Two of these push buttons sit in a toy truck's control panel, so we need 200,000 a year. Heights are above the truck's floor line, radii from the button's axis.

The panel has a round hole, 11.5 mm across at the bottom and 11.3 at the top, in a collar from z 117 up to z 124.5. The button must not come out through it. Below lies a rubber key on a 1 mm mat, whose upper face is at z 98. The key's top is 4.4 mm across and stands at z 102 when free. Its foot has a radius of 4.2 mm.

The key switches and also returns the button. It needs a light preload of 0.3 mm so that nothing rattles, and it may be pressed 1.5 mm and no further, however hard a child pushes. A lever's tail stands 9 mm from the axis.

The key may not take a child's full push, so the button needs a stop of its own. A hollow skirt reaches down round the key to z 99.5. After 1.5 mm it lands on the flat mat, and the load goes into the board under it. Its inner radius there is 4.8 mm, which clears the key's foot by 0.6 mm while the button stands straight.

A push on the head's edge tips the button, and the skirt must miss the key even then. A collar that ends at z 117 guides the head over only some 7 mm with about 0.3 mm of play a side, so the skirt's end, 19 mm below the collar's foot when pressed, could swing 0.3 + 19 × 0.6 / 7 = 1.9 mm aside and land on the key. The panel's designer is therefore asked to carry the collar down to z 105, with a hole 11.5 mm across at its foot and 11.1 at its top. The flange's upper face is drawn at z 105 to suit, so the button fits only the longer collar. With 0.25 mm of play a side along 19 mm of head, the swing is 0.25 + 7 × 0.5 / 19 = 0.43 mm, and the skirt's end still clears the key's foot by 0.17 mm. The flange clears the lever's tail by 2.3 mm.

In the middle a 3 mm pin ends at z 101.7 and presses the key 0.3 mm at rest. That holds the flange up against the collar. The flange has a radius of 6.7 mm and overlaps the hole by nearly 1 mm, so the button can only be fitted from below and can't be pulled out.

The head is 11 mm across at the collar's foot, with 0.25 mm of play a side, and stands 2.5 mm proud with a rounded edge. Injection-moulded ABS gives a hard, coloured surface; the top is 1.5 mm thick.

CAD program (build123d, mm):

```python
"""Green button."""

import math
from build123d import *

FINE_DRAFT = 0.6
KEY_TRAVEL, KEY_HEIGHT, KEY_PRELOAD, KEY_FLANGE, MAT_BASE = 1.5, 5, 0.3, 1.2, 1
KEY_SEAT = KEY_HEIGHT - KEY_PRELOAD
GREEN_D = 11
GREEN_TOP = 127
GREEN_SEAT = 105  # the collar's foot, so low that the button can hardly tip
MAIN_BOARD_Z = 97


def slope(degrees):
    return math.tan(math.radians(degrees))


def outline(*corners, inset=0):
    """A face through corners (x, y) or (x, y, radius), its edges moved inward by inset."""
    points, radii = [Vector(*c[:2]) for c in corners], [c[2] if len(c) > 2 else 0 for c in corners]
    if sum(a.cross(b).Z for a, b in zip(points, points[1:] + points[:1])) < 0:
        points, radii = points[::-1], radii[::-1]
    runs = []
    for k, (point, radius) in enumerate(zip(points, radii)):
        come, go = (point - points[k - 1]).normalized(), (points[(k + 1) % len(points)] - point).normalized()
        turn = math.atan2(come.cross(go).Z, come.dot(go))
        inward = Vector(0, 0, 1).cross(come + go).normalized()
        point += inward * (inset / math.cos(turn / 2))
        radius = max(radius - math.copysign(1, turn) * inset, 0) if radius else 0
        leg, rise = radius * abs(math.tan(turn / 2)), radius * (1 / math.cos(turn / 2) - 1)
        runs.append([point - come * leg, point + inward * math.copysign(rise, turn), point + go * leg] if radius else [point])
    edges = []
    for run, following in zip(runs, runs[1:] + runs[:1]):
        if len(run) > 1:
            edges.append(Edge.make_three_point_arc(*run))
        if (run[-1] - following[0]).length > 1e-6:
            edges.append(Edge.make_line(run[-1], following[0]))
    return Face(Wire(edges))


def peg(x, y, d, z0, z1, mode=Mode.ADD, draft=0, on=Plane.XY):
    """A round feature, d across at level z0, that widens by the draft toward z1."""
    base = Plane(on.from_local_coords((x, y, z0)), x_dir=on.x_dir, z_dir=on.z_dir * math.copysign(1, z1 - z0))
    height = abs(z1 - z0)
    add(Solid.make_cone(d / 2, d / 2 + height * slope(draft), height, base) if draft else Solid.make_cylinder(d / 2, height, base), mode=mode)


def spin(*corners, mode=Mode.ADD, on=Plane.XY, inset=0):
    """Revolves a profile (radius, height) about the plane's normal."""
    with BuildPart(mode=Mode.PRIVATE) as feature:
        revolve(Plane.XZ.location * outline(*corners, inset=inset), Axis.Z)
    add(on.location * feature.part, mode=mode)


radius, foot, stop = GREEN_D / 2, GREEN_SEAT - KEY_FLANGE, MAIN_BOARD_Z + MAT_BASE + KEY_TRAVEL
with BuildPart() as button:
    spin(
        (0, GREEN_TOP), (radius - 0.2, GREEN_TOP, 1.5), (radius, GREEN_SEAT), (radius + KEY_FLANGE, GREEN_SEAT), (radius + KEY_FLANGE, foot),
        # The skirt flares inside toward its end, to clear the key's foot when the button tips
        (radius + 0.4, foot), (radius + 0.3, stop), (radius - 0.7, stop), (radius - 1.2, foot), (radius - 1.4, GREEN_TOP - 1.5), (0, GREEN_TOP - 1.5),
    )
    peg(0, 0, 3, MAIN_BOARD_Z + KEY_SEAT, GREEN_TOP - 1, draft=FINE_DRAFT)

result = button.part
```
